The polyethylene tank of our crop-spraying drone needs a neck for filling from a can. The tank is moulded with a 2.4 mm wall and has a 66 mm hole for you; call its outer face z = 0. Towards the drone's nose that face is flat only to 38 mm from the hole's axis, then rounds off at 9 mm radius.

A bought basket strainer for a 60 mm bore drops in from above and hangs by its rim on a 45° cone, from z = 2 to about 5. The screw cap has an M76 × 2 internal thread and a flat rubber gasket, 64 to 75.6 mm in diameter and 2 mm thick. Its skirt reaches 15 mm below the gasket's upper face. Users close it by hand, often in wet gloves, and it must not leak when the drone tilts.

The joint to the tank has to be permanent and tight against pesticide. Build rate: 200 a year.

A permanent, tight joint to polyethylene means welding, so the neck is HDPE too. It is round throughout and only 200 are needed, so it is turned from bar.

A 65.8 mm spigot centres it in the hole, and an 82 mm flange, 2 mm thick, gives the weld its area. Towards the nose the flange's outer 3 mm overhangs the tank's rounded edge, by then up to 0.5 mm clear of it, so count on a weld 5 mm wide there, not 8. The bore is 60 mm, opening through the 45° cone to 66 mm, so the basket's rim sits below the cap.

Hand force is small, so the seal must not need much. The rim is bevelled on both sides to a bead only 0.6 mm wide at 70 mm diameter, about 130 mm² in all, which sinks into the rubber. A broad flat rim would need far more torque for the same pressure.

The neck is 16 mm high, so the cap's skirt stays clear of the flange. The thread starts above a 3 mm relief, where the tool runs out, and has about four turns.

The part in FreeCAD (millimetres):

```python
"""Filler neck."""

import FreeCAD as App
import Part
from FreeCAD import Vector

NECK_BEAD = (35, 0.6)
NECK_HOLE, NECK_BORE, NECK_FLANGE, NECK_H, NECK_THREAD = 66, 60, (82, 2), 16, (76, 2)


def half_section(points):
    """The closed outline of a round piece: (radius, z) for the z axis."""
    corners = [Vector(r, 0, z) for r, z in points]
    return Part.Face(Part.makePolygon(corners + corners[:1]))


def both(v):
    return (-v, v)


BEAD_RS = [NECK_BEAD[0] + w for w in both(NECK_BEAD[1] / 2)]
NECK_OUTSIDE = [(NECK_HOLE / 2 - 0.6, -4), (NECK_HOLE / 2 - 0.1, -3.5), (NECK_HOLE / 2 - 0.1, 0), (NECK_FLANGE[0] / 2, 0), (NECK_FLANGE[0] / 2, NECK_FLANGE[1]), (NECK_THREAD[0] / 2 - 1.4, NECK_FLANGE[1]),
                (NECK_THREAD[0] / 2 - 1.4, NECK_FLANGE[1] + 3), (NECK_THREAD[0] / 2, NECK_FLANGE[1] + 3), (NECK_THREAD[0] / 2, NECK_H + BEAD_RS[1] - NECK_THREAD[0] / 2), (BEAD_RS[1], NECK_H)]
NECK_INSIDE = [(BEAD_RS[0], NECK_H), (NECK_BORE / 2 + 3, NECK_H + NECK_BORE / 2 + 3 - BEAD_RS[0]), (NECK_BORE / 2 + 3, 5), (NECK_BORE / 2, 2), (NECK_BORE / 2, -4)]

neck = half_section(NECK_OUTSIDE + NECK_INSIDE).revolve(Vector(0, 0, 0), Vector(0, 0, 1), 360)

result = neck
Part.show(result)
```
